- Needed: 200,000 a year, for the top of a palm-sized toy drone where every gram costs flight time.
- Datum: craft's centre on the ground, y toward the tail, z up, mm.
- Chassis below: y -29.5 to 30.5, half width 12.8 at the middle, sides of radius 105. The seam is an arch of radius 110 with its top at z 21.8.
- Chassis wall: inner face x ±11.65; windows 4.6 x 1.4 centred on y 1.5, z 16.75. Ribs at y -1.8 reach z 19.
- Frame: lugs of radius 4.2 at (±16.5, ±18.7) stand out through the sides; holes about 2 across at (6, -14.5), (-6, 14.5), top z 24.3.
- WiFi module: 13 x 22, central, top z 26.3.
- Switch knob: 1.3 wide, x -1.4 ±0.75, z 18.3, at the tail; worked by a fingernail.
- Lamps in both nose corners must show.
- It comes off for repair and must fit one way only.

It carries almost nothing, so mass decides: an injection-moulded PP shell of 0.8 mm. PP is lighter than ABS, flows well in thin walls and suits hooks that are opened again.

The crown reaches z 28.9, clear of the WiFi module. Two hooks, 4 mm wide and about 0.8 mm thick, catch in the chassis windows with 0.6 mm barbs. Going in, each bends about 0.5 mm over 4.5 mm, a strain of 1.5 x 0.8 x 0.5 / 4.5² = 3%. Following the windows, they stand 1.5 mm off the middle, so a canopy turned round lands on the chassis ribs and stays visibly high.

Two 1.6 mm pins locate the roof on the frame. Scallops clear the lugs by 0.15 mm, a 7 mm notch lets a nail reach the switch, and two eyes in the nose show the lamps. Slides free the barbs; the cavity is polished for looks.

CAD program (CadQuery, mm):

```python
"""Canopy."""

import math
import cadquery as cq

PIVOT_X, PIVOT_Y = 16.5, 18.7
OPEN = 22                         # an open arm points this far toward its end of the body
DRAFT = 1
NOSE = -29.5
TAIL = 30.5
BODY_HALF = 12.8
PLAN_R = 105
CANOPY_WALL = 0.8
RIM_TOP, RIM_R = 21.8, 110        # the arched seam between canopy and chassis
CREASE = 16
DECK = 21.5
CROWN = [(NOSE, 19.6), (-28, 22), (-24, 25.2), (-16, 27.8), (0, 28.9), (16, 28.2), (24, 26.2), (28.6, 23.8), (TAIL, 20)]
SECTION = [(1, 0), (0.98, 0.35), (0.94, 0.65), (0.85, 0.85), (0.66, 0.95), (0.33, 0.99), (0, 1)]   # shares of half width and height
EYE = {25.5: [(6.9, -25.2), (6.9, -26.3), (8.6, -24.5), (8.1, -23.5)],      # its outline at two heights: the walls spread inward
       19.5: [(4.2, -24.9), (6.8, -26.7), (8.9, -24.6), (8.3, -19.2)]}
HOOK_X, HOOK_W, HOOK_T, HOOK_END, HOOK_CATCH, HOOK_BARB = 11.55, 4, 0.8, 16.2, 17.3, 0.6
HOOK_Y = 1.5
PINS, PIN_ROOTS, PIN_D = [(6, -14.5), (-6, 14.5)], (27.5, 27.85), 1.6           # canopy pins
SLACK = 0.15                      # behind each catch and round what is only located
LUG_R, LUG_FLARE, LUG_TOP = 4.2, 18, 24.3
LUG_DOME = [(0, 0, 0), (0.45, 0.25, 2), (0.8, 1, 7), (1, 2.2, 13)]   # share of the height, inset, loss of flare
FRAME_HALF, FRAME_END = 9, 19.5   # deck between the lugs
SWITCH_AT = (-1.4, 26.7)
NAIL_W = 7
NAIL_TOP = 19.6


def polar(r, angle):
    return r * math.cos(math.radians(angle)), r * math.sin(math.radians(angle))


def half_width(y):
    return BODY_HALF - PLAN_R + math.sqrt(PLAN_R**2 - y**2)


def rim_z(y):
    return RIM_TOP - RIM_R + math.sqrt(RIM_R**2 - y**2)


def turned(*profile):
    """A piece of revolution from (radius, height) corners."""
    return cq.Workplane("XZ").polyline(profile).close().revolve(360, (0, 0), (0, 1))


def under_rim():
    """All that lies under the seam."""
    reach = 45
    return (
        cq.Workplane("YZ")
        .moveTo(-reach, rim_z(-reach))
        .threePointArc((0, rim_z(0)), (reach, rim_z(reach)))
        .lineTo(reach, -10)
        .lineTo(-reach, -10)
        .close()
        .extrude(reach, both=True)
    )


def lug_outline(z, grow=0.0, flare=LUG_FLARE):
    """The four lugs and the deck between them, at height z."""
    x, y = FRAME_HALF + grow, FRAME_END + grow
    spokes = [polar(LUG_R + grow, a) for a in (OPEN + flare - 90, OPEN, OPEN + 90)]
    mid_side, tip, end_side = [(PIVOT_X + dx, PIVOT_Y + dy) for dx, dy in spokes]
    waist = (x, mid_side[1] - (mid_side[0] - x) * math.tan(math.radians(OPEN + flare)))
    neck = (end_side[0] - (end_side[1] - y) / math.tan(math.radians(OPEN)), y)

    quarter = [waist, mid_side, tip, end_side, neck]
    lugs = cq.Workplane("XY").moveTo(waist[0], -waist[1])
    for sx, sy in ((1, 1), (-1, 1), (-1, -1), (1, -1)):
        points = quarter if sx == sy else quarter[::-1]
        start, arc_start, arc_mid, arc_end, end = [(sx * px, sy * py) for px, py in points]
        lugs = lugs.lineTo(*start).lineTo(*arc_start).threePointArc(arc_mid, arc_end).lineTo(*end)
    outline = lugs.close().val()

    corners = [v for v in outline.Vertices() if abs(v.X) < PIVOT_X - LUG_R]
    return outline.fillet2D(2.5 - grow, corners).moved(cq.Location((0, 0, z)))


def frame_body(grow, below):
    """The frame's domed outside, grown all round, and carried on below the deck."""
    dome = cq.Solid.makeLoft([
        lug_outline(DECK + share * (LUG_TOP + grow - DECK), grow - inset, LUG_FLARE - loss)
        for share, inset, loss in LUG_DOME
    ])
    skirt = cq.Solid.makeLoft([
        lug_outline(DECK - below, grow + below * math.tan(math.radians(3))),
        lug_outline(DECK, grow),
    ])
    return cq.Workplane(obj=dome).union(cq.Workplane(obj=skirt))


def canopy_body(wall=0.0):
    """The canopy's outside, or the room inside it, lofted under the crown line; it reaches a little under the seam."""
    crown, count = cq.Edge.makeSpline([cq.Vector(0, y, z) for y, z in CROWN]), 31
    shares = SECTION + [(-x, z) for x, z in SECTION[-2::-1]]
    steps = [0, 2.4, 4.6, 6.4, 8.8, 12.8, 16.8]
    steps += [2 * steps[-1] - s for s in steps[-2::-1]]
    sections = []
    for k in range(count):
        way = crown.tangentAt(k / (count - 1))
        top = crown.positionAt(k / (count - 1)) + cq.Vector(0, way.z, -way.y) * wall
        half, base = half_width(top.y) - wall, rim_z(top.y) - 0.2 - wall / 2
        arch = cq.Edge.makeSpline(
            [cq.Vector(x * half, top.y, base + z * (top.z - base)) for x, z in shares], parameters=steps
        )
        sections.append(cq.Wire.assembleEdges([arch, cq.Edge.makeLine(arch.endPoint(), arch.startPoint())]))
    return cq.Workplane(obj=cq.Solid.makeLoft(sections))


def canopy_windows():
    """Two eyes over the front lamps."""
    outlines = [
        cq.Wire.makePolygon([cq.Vector(x, y, z) for x, y in corners], close=True)
        for z, corners in EYE.items()
    ]
    return cq.Workplane(obj=cq.Solid.makeLoft(outlines, True)).mirror("YZ", union=True)


def canopy_notches():
    """Scallops for the lugs, and the notch for the switch's knob."""
    knob = (
        cq.Workplane("XY", origin=(SWITCH_AT[0], TAIL, CREASE))
        .rect(NAIL_W, 4)
        .extrude(NAIL_TOP - CREASE, taper=3)
    )
    return frame_body(SLACK, 4).union(knob)


def canopy_fittings():
    """Two hooks and two pins under the roof."""
    inner = HOOK_X - HOOK_T
    drafted = (
        cq.Workplane("XY", origin=(HOOK_X, HOOK_Y, HOOK_END))
        .rect(6, HOOK_W)
        .extrude(12, taper=-DRAFT)
    )
    fittings = (
        cq.Workplane("XZ")
        .polyline([(inner + 0.1, HOOK_END), (HOOK_X - 0.1, HOOK_END), (HOOK_X + HOOK_BARB, HOOK_CATCH - 0.3), (HOOK_X + HOOK_BARB, HOOK_CATCH), (HOOK_X, HOOK_CATCH),
                   (HOOK_X + 0.05, RIM_TOP), (HOOK_X + 0.85, RIM_TOP), (HOOK_X + 0.65, 24), (HOOK_X + 0.3, 25.7), (inner - 0.1, 27.4)])
        .close()
        .extrude(HOOK_W, both=True)
        .intersect(drafted)
        .mirror("YZ", union=True)
    )
    for (x, y), root in zip(PINS, PIN_ROOTS):
        pin = turned((0, LUG_TOP - 1.3), (PIN_D / 2 - 0.3, LUG_TOP - 1.3), (PIN_D / 2, LUG_TOP - 0.9), (PIN_D / 2 + 0.05, root), (0, root))
        fittings = fittings.union(pin.translate((x, y, 0)))
    return fittings


result = (
    canopy_body()
    .cut(canopy_body(CANOPY_WALL))
    .cut(under_rim())
    .cut(canopy_notches())
    .cut(canopy_windows())
    .union(canopy_fittings())
)
```
